Please design the cover over the right drive wheel of a 3.2 kg cleaning robot. It keeps dirt from the electronics and carries the wheel's swing arm. Datum: floor under the robot's centre, y rearward, x to the right. Right is as seen from the front.

- Arm: hub from x 91.1 to 114.9 on a 3 mm pin at y −74, z 35. It swings 21° down. At rest its case tops out at y 0, z 57.5.
- Wheel: 70 diameter, x 111 to 129, axle y 0, z 35.
- Motor: 24.4 diameter, passes inboard at y −56, z 35.
- Spring: pulls 17 N forward from x 97.8, y 36, z 65.
- Switch: 5.8 thick, screws 6.5 apart, plunger tip 7.2 ahead of them. The arm's 4 mm post presses it at full drop, at y −55.8, z 60.1. The post reaches x 113 and stands on an 8 mm round lug, x 92 to 94. The switch's lead goes inboard at y −40, z 70.
- Chassis: rim at z 22 round an opening y −80 to 37, x 90.5 to 131.7, but only to 115.5 ahead of y −42. Under the motor, from y −68 to −46, the rim dips to z 16.4. Screw posts at (84.5, −77), (138, −10), (108, 42).
- Deck underside: z 74.

Wheel load is up to 16 N, with shocks. We need 60,000 a year.

One part has to shield, carry the pivot and stop the arm both ways, so I mould it in ABS as an open-bottomed box with 1.8 mm walls, a 1.6 mm roof and 0.6° draft. Its outline steps in ahead of the wheel, following the opening.

Both side walls hold the pin in 2.96 mm holes, a press fit. The drafted walls leave the hub about 0.25 mm of play at each end. A notch in the inner wall clears the motor and runs open to the bottom, because the motor sinks with the arm. The notch leaves about 140 mm² open round the motor, and the rim's dip another 120 mm² below it, where dirt would reach the electronics. So I ask the arm's designer for a sleeve of soft rubber, 0.5 mm thick, that closes both. It grips the motor 20 mm inboard of the wall. Its other end is glued to the wall's inboard face, which I keep plain for 3 mm round the notch, to the rim on both sides of the dip and, last and with the arm held up, to the chassis floor just inboard of the dip. None of it may lie between motor and rim, as the motor sinks 6.4 mm, right down to the dip. The floor lies at z 13, so 3.4 mm stay free for the rubber under the sunken motor. The motor turns with the arm and its rear side moves 11 mm, which takes √(20² + 11²) = 22.8 mm of rubber, so 23 mm of the sleeve stay free between grip and glue, and what is gripped and glued comes on top.

A rib under the roof meets the gearcase at z 57.5. The roof top is at 73.3, so in a shock it flexes only 0.7 mm before the deck backs it. A second rib catches the arm at full drop. Two posts hang the switch beside it.

Two slots in the rear wall leave a bar for the spring's hook. The hook lies 1.5 mm above the slots' ends, which keeps the bending small. Three 2 mm feet take the screws.

CAD program (CadQuery, mm):

```python
"""Right wheel hood."""

import math
import cadquery as cq

WALL = 2
LOW_DRAFT = 0.6  # tall walls, ribs and bosses
SHUT_DRAFT = 3.2  # edges along which cavity and core shut on each other
INSIDE_R = 1
BIG_CLEAR = 3.2
BIG_BOSS = 6
SWITCH_PILOT = 1.55
SWITCH_BOSS = 4.4


def polar(r, angle, about=(0, 0)):
    return about[0] + r * math.cos(math.radians(angle)), about[1] + r * math.sin(math.radians(angle))


SWITCH_T = 5.8
SWITCH_HOLES = [(3.25, 0), (-3.25, 0)]
SWITCH_FREE = 7.2
SWITCH_PUSH = 1.45
WHEEL_D = 70
AXLE_Z = WHEEL_D / 2
CASE_R = 22.5
WHEEL_STAGES = [(0.5, 12, 48), (0.6, 12, 45), (0.8, 12, 48)]  # module, pinion, wheel: 60:1
WHEEL_CENTRES = [m * (a + b) / 2 for m, a, b in WHEEL_STAGES]
WHEEL_MOTOR_S = -sum(WHEEL_CENTRES)
PIVOT_S, PIVOT_PIN, DROP = -74, 3, 21
SPRING_POST = (-66, 30)
SPRING_X = 97.8
POST_D = 4
SPRING_Z = AXLE_Z + SPRING_POST[1]
POST_DROPPED = polar(
    math.dist(SPRING_POST, (PIVOT_S, 0)),
    math.degrees(math.atan2(SPRING_POST[1], SPRING_POST[0] - PIVOT_S)) - DROP,
    (PIVOT_S, AXLE_Z),
)
LIFT_SWITCH = (108, POST_DROPPED[0] + POST_D / 2 + SWITCH_FREE - SWITCH_PUSH, POST_DROPPED[1] - SWITCH_T / 2)
HOOD_Z, HOOD_TOP, HOOD_WALL = 22, 73.3, 1.8
HOOD_X, HOOD_Y = (90.7, 115.3, 131.5), (-80, -42, 37)
HOOD_SCREWS = [(84.5, -77), (138, -10), (108, 42)]
WHEEL_MOTOR_D = 24.4


def pad(x0, x1, y0, y1, start, end, draft=0):
    """A rectangular block from start to end along Z; it narrows on the way by the draft angle."""
    return (
        cq.Workplane("XY", origin=((x0 + x1) / 2, (y0 + y1) / 2, start))
        .rect(x1 - x0, y1 - y0)
        .extrude(end - start, taper=draft)
    )


def hood_outline(grow=0, r=2):
    (x0, x1, x2), (y0, y1, y2) = HOOD_X, HOOD_Y
    points = [
        (x0 - grow, y0 - grow),
        (x1 + grow, y0 - grow),
        (x1 + grow, y1 - grow),
        (x2 + grow, y1 - grow),
        (x2 + grow, y2 + grow),
        (x0 - grow, y2 + grow),
    ]
    return cq.Sketch().polygon(points + points[:1]).vertices().fillet(r)


def hood_body(grow, top):
    return (
        cq.Workplane("XY", origin=(0, 0, HOOD_Z))
        .placeSketch(hood_outline(grow, 2 + grow / 2))
        .extrude(top - HOOD_Z, taper=LOW_DRAFT)
    )


def hood_motor_notch():
    flanks = [(-12.6, 0), (-14.2, -6), (-14.7, HOOD_Z - 1 - AXLE_Z), (13.5, HOOD_Z - 1 - AXLE_Z), (12.7, 0)]
    return (
        cq.Workplane("YZ", origin=(HOOD_X[0] - 2, WHEEL_MOTOR_S, AXLE_Z))
        .circle((WHEEL_MOTOR_D + 1) / 2)
        .extrude(3)
        .polyline(flanks)
        .close()
        .extrude(3)
    )


def hood_spring_slots():
    """The spring's hook goes round the bar between them, and can't walk off it."""
    return (
        cq.Workplane("XY", origin=(SPRING_X, HOOD_Y[2] + 0.6, HOOD_TOP))
        .pushPoints([(2.8, 0), (-2.8, 0)])
        .rect(2.9, 5.4)
        .extrude(SPRING_Z - 1.5 - HOOD_TOP, taper=SHUT_DRAFT)
    )


def switch_posts(foot, seat):
    """Two posts from foot to seat, which a microswitch is screwed to."""
    x, y = LIFT_SWITCH[:2]
    posts = (
        cq.Workplane("XY", origin=(x, y, foot))
        .pushPoints(SWITCH_HOLES)
        .circle(SWITCH_BOSS / 2)
        .extrude(seat - foot, taper=LOW_DRAFT)
    )
    # Holes that are formed by tapered pins; they have their diameter a few millimetres in.
    pins = (
        cq.Workplane("XY", origin=(x, y, seat))
        .pushPoints(SWITCH_HOLES)
        .circle((SWITCH_PILOT + 0.06) / 2)
        .extrude(math.copysign(5.5, foot - seat), taper=0.55)
    )
    return posts.cut(pins)


ceiling = HOOD_TOP - HOOD_WALL + 0.2
feet = (
    cq.Workplane("XY", origin=(0, 0, HOOD_Z))
    .pushPoints(HOOD_SCREWS)
    .circle(BIG_BOSS / 2)
    .extrude(WALL)
    .union(pad(84.5, 91, -80, -74, HOOD_Z, HOOD_Z + WALL))
    .union(pad(131, 138, -13, -7, HOOD_Z, HOOD_Z + WALL))
    .union(pad(105, 111, 37, 42, HOOD_Z, HOOD_Z + WALL))
)
inside = hood_body(0, ceiling).faces(">Z").edges().fillet(INSIDE_R)

hood = hood_body(HOOD_WALL, HOOD_TOP).union(feet).cut(inside).cut(hood_spring_slots())
hood = hood.union(pad(107.5, 109.7, -5, 5, ceiling, AXLE_Z + CASE_R, LOW_DRAFT))  # upper stop
hood = hood.union(
    pad(HOOD_X[0] - 0.5, 94, POST_DROPPED[0] + 3.9, POST_DROPPED[0] + 6, ceiling, POST_DROPPED[1] - 2, LOW_DRAFT)
)  # lower stop
hood = hood.union(switch_posts(ceiling, LIFT_SWITCH[2] + SWITCH_T))
hood = hood.cut(hood_motor_notch())  # the motor's rubber sleeve is glued round it, and closes it
hood = hood.cut(pad(86, 95, -43, -37, HOOD_TOP, 68.6, SHUT_DRAFT))  # notch for the lead

pivot_hole = (
    cq.Workplane("YZ", origin=(HOOD_X[0] - 3, PIVOT_S, AXLE_Z))
    .circle((PIVOT_PIN - 0.04) / 2)
    .extrude(HOOD_X[1] - HOOD_X[0] + 6)
)
pivot_lead_in = (
    cq.Workplane("YZ", origin=(HOOD_X[1] + HOOD_WALL - 0.1, PIVOT_S, AXLE_Z))
    .circle((PIVOT_PIN + 0.6) / 2)
    .extrude(-0.6, taper=30)
)
screw_holes = (
    cq.Workplane("XY", origin=(0, 0, HOOD_Z))
    .pushPoints(HOOD_SCREWS)
    .circle(BIG_CLEAR / 2)
    .extrude(WALL)
)
hood = hood.cut(pivot_hole).cut(pivot_lead_in).cut(screw_holes)

result = hood
```
